This is the output end of a geared motor's housing in a pupil-built robot, and it must also carry the wheel shaft. Taking the output axis and the housing's middle plane as datum, the other housing half meets it 20 mm behind the axis, and neighbours on an 8 mm building grid leave it 12 mm ahead, 12 mm to each side and 20 mm above and below; a gear unit about 24 mm high and 21 mm wide, but 37 mm high over the first 7 mm from the joint, slides in and ends 10 mm ahead of the axis, with two screw bosses 15.8 mm behind it and 16 mm above and below, facing away from the wheel. The output disc's 9.0 mm journal leaves toward the wheel and brings 12 N sideways when running and 27 N at a stall, a connector's two 4.8 mm pins enter the top 8 mm ahead of the axis and 8 mm either side of the middle plane, and builders want more such holes on the free faces; 100,000 a year, for dry rooms.

A cup that opens at the joint lets the finished gear unit slide in, and one ABS moulding can hold the room, the bearing and the pin holes together. The wall at the output axis is 1.4 mm thick and has a 9.2 mm bore in which the disc runs directly. The pressure is 12 N / (9 × 1.4 mm²) = 1 MPa when running and 2.1 MPa at a stall, when the disc hardly turns, so a separate bearing is left out.

A bar in each corner carries the pin holes: eight in the top and bottom faces and four in the sides, all on the 8 mm grid. Channels open from the joint behind these holes, so that the pins' lips have room to spring out.

The outside stays 0.1 mm inside the grid on every face, so neighbours don't bind. Two screw heads sink into wells on the side away from the wheel. Slides form the side holes, and one of them also forms the bearing.

CAD program (CadQuery, mm):

```python
"""Motor head."""

import math
import cadquery as cq

M = 8  # one module, the hole pitch
PLAY = 0.1  # each face stands this far inside the grid
HALF = M / 2 - PLAY
HOLE_D, CBORE_D, CBORE = 4.9, 6.2, 0.8
LIP_ROOM = 5.7
TUBE_D = 7  # round a hole that lies in a scallop
SCALLOP_W, SCALLOP_DEPTH = 4.4, 2.2
DRAFT = 0.6
SCREW_HEAD = 4.2
SCREW_HOLE = 2.4
MOTOR_SEAM = -2.5 * M
MOTOR_HEAD = 1.5 * M
MOTOR_HALF_Y, MOTOR_HALF_Z = 1.5 * M, 2.5 * M
ROOM_Y, ROOM_Z, CHANNEL_Y, CHANNEL_Z = 10.7, 12.5, 5.2, 18.8  # inside, at the seam
GROOVE_W, GROOVE_Y, GROOVE_Z, LEDGE = 3.7, 6.6, 14.2, 13.2  # for the pins' lips
CORNER_L, CORNER_PAD = M, 8.5  # hollow corners beside the seam, and their screw pads
CASE_SCREW_X, CASE_SCREW_Z, CASE_SCREW_SEAT = 4.2, 16, 9.9  # from the seam, from the output axis and from the middle plane
JOURNAL_D = 9
BOTH = (-1, 1)


def lean(depth):
    """What the draft takes over that depth."""
    return depth * math.tan(math.radians(DRAFT))


def hollow(y0, y1, z, end):
    """A drafted core from the seam to end, y0 to y1 wide and z to both sides of the middle."""
    return (
        cq.Workplane("YZ", origin=(MOTOR_SEAM, 0, 0))
        .center((y0 + y1) / 2, 0)
        .rect(y1 - y0, 2 * z)
        .extrude(end - MOTOR_SEAM, taper=DRAFT)
    )


def turned(*corners):
    """Revolves corners (radius, height) about Z."""
    return cq.Workplane("XZ").polyline(corners).close().revolve(360, (0, 0, 0), (0, 1, 0))


def facing(point, way):
    return cq.Location(cq.Plane(point, (1, 0, 0), way))


def pin_hole(depth=M):
    """A pin hole that runs in from a grid face, against Z, and has its size half a module in."""
    r, big, floor = HOLE_D / 2, CBORE_D / 2, -PLAY - CBORE
    rim, mouth = big + lean(-floor), r + lean(M / 2 + floor)
    return turned((0, 0), (rim, 0), (big, floor), (mouth, floor), (r - lean(depth - M / 2), -depth), (0, -depth))


def scallops():
    """Cores a bar out on both sides of a hole that crosses it. The bar runs along X, the hole along Y."""
    depth = PLAY + SCALLOP_DEPTH
    post = turned((0, 0), (HALF, 0), (HALF + lean(depth), -depth), (0, -depth))
    tube = cq.Workplane("XZ", origin=(0, 0, -M / 2)).circle(TUBE_D / 2).extrude(M, both=True)
    return (
        cq.Workplane("XY")
        .rect(M + 2, SCALLOP_W)
        .extrude(-depth, taper=DRAFT)
        .cut(post.translate((-M, 0, 0)))
        .cut(post.translate((M, 0, 0)))
        .cut(tube)
    )


def motor_faces(top, side):
    """Places on the corner bars: at the x of top on both narrow faces, at the x of side on the outer faces."""
    narrow = [facing((x, y * M, z * MOTOR_HALF_Z), (0, 0, z)) for x in top for y in BOTH for z in BOTH]
    return narrow + [facing((x, y * MOTOR_HALF_Y, z * 2 * M), (0, y, 0)) for x in side for y in BOTH for z in BOTH]


def screw_well(depth, through):
    """A counterbore that deep over the seat of a screw, and its hole through the wall under it."""
    well, r = SCREW_HEAD / 2 + 0.3, SCREW_HOLE / 2
    return turned((0, depth), (well + lean(depth), depth), (well, 0), (r + lean(through), 0), (r, -through), (0, -through))


# A cup along X with a bar of pin holes in each corner
head = (
    cq.Workplane("XY", origin=(MOTOR_SEAM, 0, 0))
    .box(MOTOR_HEAD - PLAY - MOTOR_SEAM, 2 * (MOTOR_HALF_Y - PLAY), 2 * (MOTOR_HALF_Z - PLAY), centered=(False, True, True))
    .edges("|Y and >X")
    .fillet(HALF)
)
head = head.cut(hollow(-ROOM_Y, ROOM_Y, ROOM_Z, MOTOR_HEAD - 1.15))

# Channels give the pins' lips room; they open into the holes that they pass, but spare the screws' pads
head = head.cut(hollow(-CHANNEL_Y, CHANNEL_Y, CHANNEL_Z, 2.9))
head = head.cut(hollow(-GROOVE_Y, GROOVE_Y, CHANNEL_Z - 0.4, 1.6 - M))
groove = (GROOVE_W + (GROOVE_Z - LEDGE) / 10) / 2
head = head.cut(hollow(M - groove, M + groove, GROOVE_Z, 1.5))
head = head.cut(hollow(-M - groove, -M + groove, LEDGE + PLAY, 1.5))
head = head.cut(hollow(0.2 - CORNER_PAD, -M + groove, GROOVE_Z, 1.5))
for y in BOTH:
    head = head.cut(hollow(y * M - GROOVE_W / 2, y * M + GROOVE_W / 2, LEDGE, M + LIP_ROOM / 2))
head = head.cut(hollow(-CORNER_PAD, ROOM_Y - PLAY, CHANNEL_Z - PLAY, MOTOR_SEAM + CORNER_L))
head = head.cut(hollow(0.8 - CHANNEL_Y, CHANNEL_Y - 0.8, CHANNEL_Z - 0.2, MOTOR_HEAD - 3.5))

pin = pin_hole().val()
for at in motor_faces((-M, M), (0,)):
    head = head.cut(cq.Workplane(obj=pin.moved(at)))

pocket = scallops().val()
for at in motor_faces((0,), ()):
    head = head.cut(cq.Workplane(obj=pocket.moved(at)))

screw = screw_well(MOTOR_HALF_Y - CASE_SCREW_SEAT, 2).val()
for z in BOTH:
    at = facing((MOTOR_SEAM + CASE_SCREW_X, -CASE_SCREW_SEAT, z * CASE_SCREW_Z), (0, -1, 0))
    head = head.cut(cq.Workplane(obj=screw.moved(at)))

# The journal's seat
r, depth = JOURNAL_D / 2 + 0.1, MOTOR_HALF_Y - (ROOM_Y - 1)
journal = turned((0, 0), (r, 0), (r - lean(depth), -depth), (0, -depth)).val()
head = head.cut(cq.Workplane(obj=journal.moved(facing((0, MOTOR_HALF_Y, 0), (0, 1, 0)))))

result = head
```
